Design the upright that hangs a hand's arm from a clamp on a glass dish. Its length sets the hand's height: the clamp's seat is 47 mm above the arm's top face. Take the arm's top face as z = 0.

The arm is 2 mm thick and the clamp 6 mm. Each has a window of 6 x 8 mm with R1.5 corners, centred on the upright, its 8 mm along the arm and, in the clamp, toward the clamp's jaw; the arm's is turned 4° clockwise from the clamp's, seen from above. An M4 x 8 screw with a 10 mm collar closes each joint from outside and must bear on the arm or clamp.

A jaw of the clamp hangs beside the upright from z = 47 down to 28, its face 5.5 mm from the axis. Directly under it sits a 3 mm rubber ring, which must neither turn nor slide down.

Loads are 0.25 N m of bending, the torque of the screws, and knocks. It stands in hot water. Ten a year.

Bending hardly matters here: even with its flats and bore, a 10 mm bar has about 92 mm³, so 0.25 N m gives under 3 MPa. The diameter comes from the joints. It leaves a shoulder round each 6 x 8 mm window and clears the clamp's jaw by 0.5 mm. Stainless 303 cuts and taps cleanly, and the bar is sawn, faced and drilled.

The shoulders are 47 mm apart. Each end has a milled key of 5.88 x 7.88 mm, which takes the torque, so the screw needn't. The keys are 1.7 and 4 mm high and end inside the arm and the clamp, which leaves the collars to bear on those. The lower key is turned 4°. Both ends are tapped M4, 9 mm deep.

Two flats, 8 mm across, run 22.3 mm down from the upper shoulder. They keep the ring from turning, their lower ends carry it, and they take a spanner. They also clock the bar in the vise for the lower key.

CAD program (FreeCAD, mm):

```python
"""Post. z = 0 is its lower shoulder. The keys aim the arm, and take the torque of the screws and of a knock."""

import math
import FreeCAD as App
import Part
from FreeCAD import Vector

STRIP_T = 2
SWING = 4
HOOK_DEPTH = 19
POST_D, POST_L = 10, 47  # between its shoulders; it hangs the hand 6.5 above the floor, with water on both faces
THREAD, PITCH, TAP_DEPTH, DRILL_DEPTH, DRILL_POINT = 4, 0.7, 9, 12, 118  # M4 in both ends
KEY_W, KEY_L, KEY_R, KEY_PLAY, KEY_LEAD = 6, 8, 1.5, 0.12, 0.3  # a key on each end of the post lies in a milled window of arm and clamp
FOOT_KEY_H, TOP_KEY_H = STRIP_T - 0.3, 4  # they end short of the screws' collars
LOOP_T = 3
LOOP_PLAY = 0.3
FLATS_AF, FLATS_L = 8, HOOK_DEPTH + LOOP_PLAY + LOOP_T  # they take a spanner, and key the rubber ring, which is shut in between their lower end and the clamp's jaw


def key_plan(play=0):
    """The window for a key of the post; less play, the key."""
    w, l = KEY_W - play - 2 * KEY_R, KEY_L - play - 2 * KEY_R
    return Part.makePlane(w, l, Vector(-w / 2, -l / 2, 0)).makeOffset2D(KEY_R)


core, key = THREAD - PITCH, key_plan(KEY_PLAY)
point = core / 2 / math.tan(math.radians(DRILL_POINT / 2))
ends = [App.Placement(Vector(0, 0, -FOOT_KEY_H), App.Rotation(Vector(0, 0, 1), -SWING)),
        App.Placement(Vector(0, 0, POST_L + TOP_KEY_H), App.Rotation(Vector(0, 1, 0), 180))]

profile = [(0, 0), (THREAD / 2 + PITCH / 2, 0), (THREAD / 2, PITCH / 2), (THREAD / 2, TAP_DEPTH), (core / 2, TAP_DEPTH),
           (core / 2, DRILL_DEPTH), (0, DRILL_DEPTH + point), (0, 0)]
hole = Part.Face(Part.makePolygon([Vector(x, 0, z) for x, z in profile]))
hole = hole.revolve(Vector(0, 0, 0), Vector(0, 0, 1), 360)

post = Part.makeCylinder(POST_D / 2, POST_L)
for x in (-FLATS_AF / 2 - POST_D, FLATS_AF / 2):
    post = post.cut(Part.makeBox(POST_D, 2 * POST_D, FLATS_L, Vector(x, -POST_D, POST_L - FLATS_L)))
for end, height in zip(ends, (FOOT_KEY_H, TOP_KEY_H)):
    post = post.fuse(key.extrude(Vector(0, 0, height)).transformed(end.toMatrix()))
post = post.removeSplitter()
rims = [e for e in post.Edges
        if any(abs(e.CenterOfMass.z - end.Base.z) < 1e-4 for end in ends)]
post = post.makeChamfer(KEY_LEAD, rims)
for end in ends:
    post = post.cut(hole.transformed(end.toMatrix()))

result = post
Part.show(result)
```
